In a five-stage joint servo, this pinion drives the fourth stage. It turns freely on a hardened 3 mm shaft that is itself moving slowly.

Interfaces, in mm:
- Driven wheel: module 0.5, 47 teeth, profile shift -0.4, 20 degrees, 4 wide, at 15 centres. Its face starts 0.3 above the top of the wheel named next.
- The preceding stage's wheel is 2 wide with a 4.6 bore. It must be fixed to this part and turn with it.
- Along the shaft there are 7.4 between a spacer and a bearing ring. The fixed wheel's lower face lies 0.3 above the spacer.

Loads: 1.12 N m at the servo's peak, at up to about 160 rpm, in both directions. Visitors who move the arm by hand load it too. Grease for life.

Quantity: 600 a year.

Centres of 15 mm at module 0.5 make 60 teeth in all, which leaves 13 for this pinion. So few teeth would be undercut, and a shift of +0.4 prevents it and thickens the roots. It also matches the wheel's -0.4.

The peak tooth force is 1,120 / 3.25 = 345 N. On the 4 mm of shared face that means about 400 MPa at the root, and high pressure on the flanks. Hence 16MnCr5, hobbed and then case-hardened: hard flanks over a tough core. The teeth are 4.9 mm wide and cover the wheel's face with some to spare.

Below them a hub of 4.62 mm, 2.2 mm long, takes the preceding wheel as a press fit. The whole is 7.1 mm long and keeps 0.3 mm of end play.

The 3.05 mm bore is ground after hardening and is its own bearing. The wall between bore and tooth root is 1.3 mm.

The part in build123d (millimetres):

```python
"""Third pinion."""

import math
from build123d import *

DOWN = (Align.CENTER, Align.CENTER, Align.MAX)
PRESS = 0.02


def teeth(module, count, shift=0.0, backlash=0.04):
    """The face of a spur gear, 20 degrees, with a tooth on +x."""
    pitch, angle = module * count / 2, math.radians(20)
    base, tip, root = pitch * math.cos(angle), pitch + module * (1 + shift), pitch - module * (1.25 - shift)
    involute = lambda r: math.tan(a := math.acos(min(base / r, 1))) - a
    wide = lambda r: (math.pi / 2 + 2 * shift * math.tan(angle) - backlash / module) / count + involute(pitch) - involute(r)
    spot = lambda r, a: (r * math.cos(a), r * math.sin(a), 0)
    flank, edges = (root, (max(root, base) + tip) / 2, tip), []
    for k in range(count):
        a, b = 2 * math.pi * k / count, 2 * math.pi * (k + 1) / count
        edges += [Edge.make_three_point_arc(*(spot(r, a - wide(r)) for r in flank)), Edge.make_line(spot(tip, a - wide(tip)), spot(tip, a + wide(tip))),
                  Edge.make_three_point_arc(*(spot(r, a + wide(r)) for r in flank[::-1])), Edge.make_line(spot(root, a + wide(root)), spot(root, b - wide(root)))]
    return Face(Wire(edges))


THIRD_PINION = (0.5, 13, 0.4)
THIRD_PINION_W = 4.9
GEAR_HUB = 4.6
GEAR_BORE = 3.05
THIRD_HUB_LENGTH = 2.2
size = THIRD_PINION
width = THIRD_PINION_W
bore = GEAR_BORE
hub = GEAR_HUB + PRESS
hub_length = THIRD_HUB_LENGTH

with BuildPart() as gear:
    extrude(teeth(*size), width, dir=(0, 0, 1))
    if hub:
        Cylinder(hub / 2, hub_length, align=DOWN)
    Hole(bore / 2)

result = gear.part
```
